- Holds a small fibre ferrule against a lens block, on its axis, with 3 to 10 N over all tolerances.
- Datum: fibre axis y 0, z 0; x from the module's rear tip; millimetres.
- Lens block: sides at y ±4.7, front face x 19.3. Each side has a barb 1 high and 0.5 proud, its square rear face at x 14.5, sloping down to x 16.
- Ferrule: back face at x 23.3, 7 wide and 3 high. A ribbon, 3.1 x 0.3, leaves its centre forwards.
- Fitting: lowered over the ribbon, then pushed rearward until it catches, with no tool.
- Room: y ±5.4; circuit board at z -1.8.
- Up to 85 °C, for the life of the module; 200,000 a year.

A steady push from something this small means spring steel: 301 strip, 0.15 mm thick, blanked and formed into a U 3 mm high. The legs lie 0.05 mm off the block's sides, which back them up. Each has a window that snaps over a barb, with 1 mm of strip behind it to pull on the square face.

The back is the spring. It bows 15° in towards the ferrule and is formed 0.2 mm short, so it always presses. I estimate about 6.5 N, to be tested.

A slot 3.5 mm wide, open at the bottom, lets the clip drop over the ribbon. It ends 0.3 mm above the axis, so strip presses on both sides of the ribbon and the ferrule isn't tipped sideways. The bends have a 1.2 mm inside radius, eight times the thickness, which hard strip takes without cracking.

CAD program (FreeCAD, mm):

```python
"""Ferrule clip."""

import math

import FreeCAD as App
import Part
from FreeCAD import Vector

half = 18.35 / 2
length = 72
play = 0.1
short_l = 4
ribbon_w = 3.1
ribbon_t = 0.3
lens_face = 19.3
lens_half = 4.7
barb_x = (14.5, 16)
barb_h = 1
clip_t, clip_h, clip_r, clip_bow, clip_flat, clip_squeeze = 0.15, 3, 1.2, 15, 2.3, 0.2


def run(rise, angle):
    return rise / math.tan(math.radians(angle))


def pocket(xs, y, zs):
    """A cutter over xs by -y to y, between the two zs."""
    return Part.makeBox(xs[1] - xs[0], 2 * y, zs[1] - zs[0], Vector(xs[0], -y, zs[0]))


def upright_edges(shape, x):
    """The edges along Z that stand at x."""
    return [
        e for e in shape.Edges
        if e.BoundBox.ZLength > clip_h / 2 and abs(e.CenterOfMass.x - x) < 1e-5
    ]


clip_x, clip_y, clip_back = barb_x[0] - 1, lens_half + (clip_t + play) / 2, lens_face + short_l - clip_squeeze + clip_t / 2
clip_window, clip_window_half = (barb_x[0], barb_x[1] + 0.3), (barb_h + play) / 2
ribbon_slot_half, ribbon_slot_top = ribbon_w / 2 + 2 * play, ribbon_t


def outline(d):
    """The filled clip, with its wall at d outward from the middle line of the strip."""
    clip_side = [
        (clip_back + d, clip_flat - d * math.tan(math.radians(clip_bow / 2))),
        (
            clip_back + run(clip_y - clip_flat, 90 - clip_bow) + d * math.tan(math.radians(45 + clip_bow / 2)),
            clip_y + d,
        ),
        (clip_x, clip_y + d),
    ]
    clip_line = [(x, -y) for x, y in clip_side[::-1]] + clip_side
    points = [Vector(x, y, -clip_h / 2) for x, y in clip_line]
    body = Part.Face(Part.makePolygon(points + points[:1])).extrude(Vector(0, 0, clip_h))
    r = clip_r + clip_t / 2
    # the bends beside the flat curve the other way
    body = body.makeFillet(r - d, upright_edges(body, clip_side[0][0]))
    return body.makeFillet(r + d, upright_edges(body, clip_side[1][0]))


clip = (
    outline(clip_t / 2)
    .cut(outline(-clip_t / 2))
    .cut(pocket(clip_window, half, (-clip_window_half, clip_window_half)))
    .cut(pocket((lens_face, length), ribbon_slot_half, (-clip_h, ribbon_slot_top)))
)

result = clip
Part.show(result)
```
